An equipment deck in a small satellite is a sandwich with a 25 mm core, and this is its face, used above and below: two a year. The deck fills 638 mm (x) by 620 mm (y) between four walls. From its centre, threaded M4 seats, 12 mm across, lie in the core at x ±46, y ±133; x 170 and 260, y 64 and 122; x −218 and −82, y −23 and 163; x 82 and 218, y −253 and −67; and x −197 and −93, y −222 and −118. Cables need a 36 mm way at (0, 250) and pipes a 30 mm way at (0, −250). At launch, 20 kg of equipment presses on the deck at 10 g; afterwards it works in vacuum.

Twenty kilograms at 10 g is 1.96 kN. I take the worst view: all of it at mid-span, with only the two edges 638 mm apart carrying it. The moment is then 1962 x 0.638 / 4 = 313 N m. With 25.5 mm between the middles of the faces, each carries 12.3 kN.

A 0.5 mm sheet of 5052-H32 aluminium, 554 mm wide where both ways cut through mid-span, sees 44 MPa. That is low for this alloy, and the sheet stays light.

The laser cuts the outline and all 26 holes in one setting, so their positions agree. Holes over the seats are only 4.5 mm. Each seat therefore bears on the sheet from inside, and a tightened screw clamps the sheet between seat and equipment. One pattern serves both faces. The sheet gets silver thermal paint.

Without a vent, the air shut in the core presses the faces off it in vacuum with 0.1 MPa, 10 N on each square centimetre, and can peel them where the bond is poor. The sheet therefore has four 2 mm holes at x ±270, y ±270, over open core. They are kept free of paint, and pricked open after bonding, since adhesive can close them too. Alone they empty only the cells beneath them, so I ask the core's designer for perforated honeycomb, in which air passes from cell to cell.

The part in FreeCAD (millimetres):

```python
"""Upper deck skin."""

import math
import FreeCAD as App
import Part
from FreeCAD import Vector

CLEAR = {3: 3.4, 4: 4.5, 5: 5.5, 6: 6.6, 8: 9, 10: 11, 12: 13.5}  # ISO 273 medium
BODY_X, SIDE_W = 670, 620
SKIN, WALL_CORE = 0.5, 15
WALL = WALL_CORE + 2 * SKIN
DECK_W = BODY_X - 2 * WALL
CORE_VENT, CORE_VENT_AT = 2, 270  # size and place, in x and y, of the four holes that let the core's air out; no paint or adhesive in them
HARNESS_HOLE, PIPE_HOLE = (0, 250, 36), (0, -250, 30)  # x, y and size of the ways through the decks
TRACKER_Y = 93
TRACKER_X = 220
CHEEK_TOES = (-50, 40)
CAMERA_HOLES = 58
TANK_SPAN = 127
TANK_BRACKET_T = 12
TANK_HOLES = 92
TIE_HOLES = (186, 136)
WHEEL_CIRCLE = 73.5


def grid(across, along):
    return [(i * across / 2, j * along / 2) for i in (-1, 1) for j in (-1, 1)]


def polar(radius, angle):
    return radius * math.cos(math.radians(angle)), radius * math.sin(math.radians(angle))


def circle(radius, count, first=0):
    return [polar(radius, first + 360 * k / count) for k in range(count)]


def round_holes(plate, holes):
    """Cuts holes (x, y, d) through the plate."""
    return plate.cut([Part.makeCylinder(d / 2, SKIN + 2, Vector(x, y, -1)) for x, y, d in holes])


def sized(points, d):
    return [(x, y, d) for x, y in points]


def mount(u, v, holes, turn=0):
    place = App.Placement(Vector(u, v, 0), App.Rotation(Vector(0, 0, 1), turn))
    spots = [place.multVec(Vector(x, y, 0)) for x, y in holes]
    return [(spot.x, spot.y) for spot in spots]


BOX_HOLES, WHEEL_HOLES = grid(*TIE_HOLES), circle(WHEEL_CIRCLE, 4, 45)
TANK_FEET = grid(2 * TANK_SPAN + TANK_BRACKET_T, TANK_HOLES)
CHEEK_FEET = [(x, y * CAMERA_HOLES / 2) for x in CHEEK_TOES for y in (-1, 1)]
MOUNTS = {
    "tank": mount(0, 0, TANK_FEET, -90),
    "tracker": mount(TRACKER_X, TRACKER_Y, CHEEK_FEET),
    "computer": mount(-150, 70, BOX_HOLES, 90),
    "phasemeter": mount(150, -160, BOX_HOLES, 90),
    "wheel": mount(-145, -170, WHEEL_HOLES, 180),
}

skin = Part.makeBox(DECK_W, SIDE_W, SKIN, Vector(-DECK_W / 2, -SIDE_W / 2, 0))
skin = round_holes(skin, [HARNESS_HOLE, PIPE_HOLE]
                   + [hole for spots in MOUNTS.values() for hole in sized(spots, CLEAR[4])]
                   + sized(grid(2 * CORE_VENT_AT, 2 * CORE_VENT_AT), CORE_VENT))

result = skin
Part.show(result)
```
